- Carries a motor's holding torque, up to 65 N m, from the brake disc to the shaft. The disc must stay free to slide.
- Datum: the shaft shoulder against which the part sits. A circlip closes the seat at 27 mm.
- Shaft: 29.97 mm across; key 8 mm wide and 25 mm long, its top 18 mm from the axis.
- Disc: 2.5 mm thick, at 4.5 to 7.1 mm from the datum. Its hole has 20 involute teeth, module 3, 30°, tips at 57 mm and roots at 63.9 mm diameter.
- In assembly the disc arrives blind from the circlip's end and may hang 2 mm low.
- Room: 66 mm diameter.
- Dry lining dust, about 90 °C.
- 12,000 a year.

Twenty external teeth would be slow to cut, but a press forms them and the keyway at one stroke. The hub is therefore sintered steel; only its bore and chamfers are machined.

The teeth are 0.2 mm thinner than the disc's gaps, so the disc slides. The price is 0.4° of play in the held shaft. At 30 mm radius, 65 N m is 2.2 kN. On twenty teeth, 3 mm deep and 2.5 mm wide, that is about 15 MPa.

Teeth and entry cone together are 17 mm long. The cone rises at 45° from a 48 mm collar. The collar passes freely through the 57 mm hole of a disc hanging 2 mm low, and the cone then lifts the disc onto the teeth. Full teeth remain up to 9.5 mm, past the disc's place.

The collar carries on to 27 mm, fills the seat up to the circlip and gives the key its full length.

The model, in CadQuery:

```python
"""Brake hub."""

import math
import cadquery as cq

LEAD_IN = 0.5
HUB_TEETH, HUB_MODULE, HUB_ANGLE, HUB_BACKLASH = 20, 3, 30, 0.2
HUB_BORE, HUB_L, HUB_FACE, HUB_COLLAR = 30, 27, 17, 48
KEY_W = 8
HUB_KEYWAY_W = KEY_W + 0.04
HUB_KEYWAY_DEPTH = 3.3


def polar(radius, angle):
    return radius * math.cos(math.radians(angle)), radius * math.sin(math.radians(angle))


def turned(profile):
    """A profile revolved about z."""
    return cq.Workplane("XZ").polyline(profile).close().revolve(360, (0, 0, 0), (0, 1, 0))


SPLINE_R = HUB_TEETH * HUB_MODULE / 2


def spline_outline(root, tip, play):
    """Twenty stub teeth with involute flanks; play is added to each tooth's thickness."""
    base = SPLINE_R * math.cos(math.radians(HUB_ANGLE))
    involute = lambda r: math.degrees(math.sqrt((r / base) ** 2 - 1) - math.acos(base / r))
    half = lambda r: 90 / HUB_TEETH + math.degrees(play / 2 / SPLINE_R) + involute(SPLINE_R) - involute(r)
    outline = cq.Workplane("XY").moveTo(*polar(root, -half(root)))
    for k in range(HUB_TEETH):
        at, step = 360 * k / HUB_TEETH, 360 / HUB_TEETH
        outline = (
            outline
            .threePointArc(polar(SPLINE_R, at - half(SPLINE_R)), polar(tip, at - half(tip)))
            .lineTo(*polar(tip, at + half(tip)))
            .threePointArc(polar(SPLINE_R, at + half(SPLINE_R)), polar(root, at + half(root)))
        )
        if k < HUB_TEETH - 1:
            outline = outline.lineTo(*polar(root, at + step - half(root)))
    return outline.close()


def hub_teeth():
    return spline_outline(SPLINE_R - 0.7 * HUB_MODULE, SPLINE_R + 0.5 * HUB_MODULE, -HUB_BACKLASH)


HUB_CONE = SPLINE_R + 2.5 - HUB_COLLAR / 2
HUB_LEAD_IN = [(HUB_COLLAR / 2, HUB_FACE), (HUB_COLLAR / 2 + HUB_CONE, HUB_FACE - HUB_CONE)]  # a 45 degree cone from the collar lifts a disc that hangs 2 mm low

hub = (
    hub_teeth()
    .extrude(HUB_FACE)
    .cut(turned([*HUB_LEAD_IN, (HUB_LEAD_IN[1][0], HUB_FACE)]))
    .union(cq.Workplane("XY").circle(HUB_COLLAR / 2).extrude(HUB_L))
    .cut(cq.Workplane("XY").circle(HUB_BORE / 2).extrude(HUB_L, both=True))
    .cut(cq.Workplane("XY").box(HUB_KEYWAY_W, HUB_BORE / 2 + HUB_KEYWAY_DEPTH, 2 * HUB_L, centered=(True, False, True)))
)
hub = (
    hub.faces("<Z")
    .edges("%CIRCLE")
    .filter(lambda e: abs(e.radius() - HUB_BORE / 2) < 0.01)
    .chamfer(LEAD_IN)
)

result = hub
```
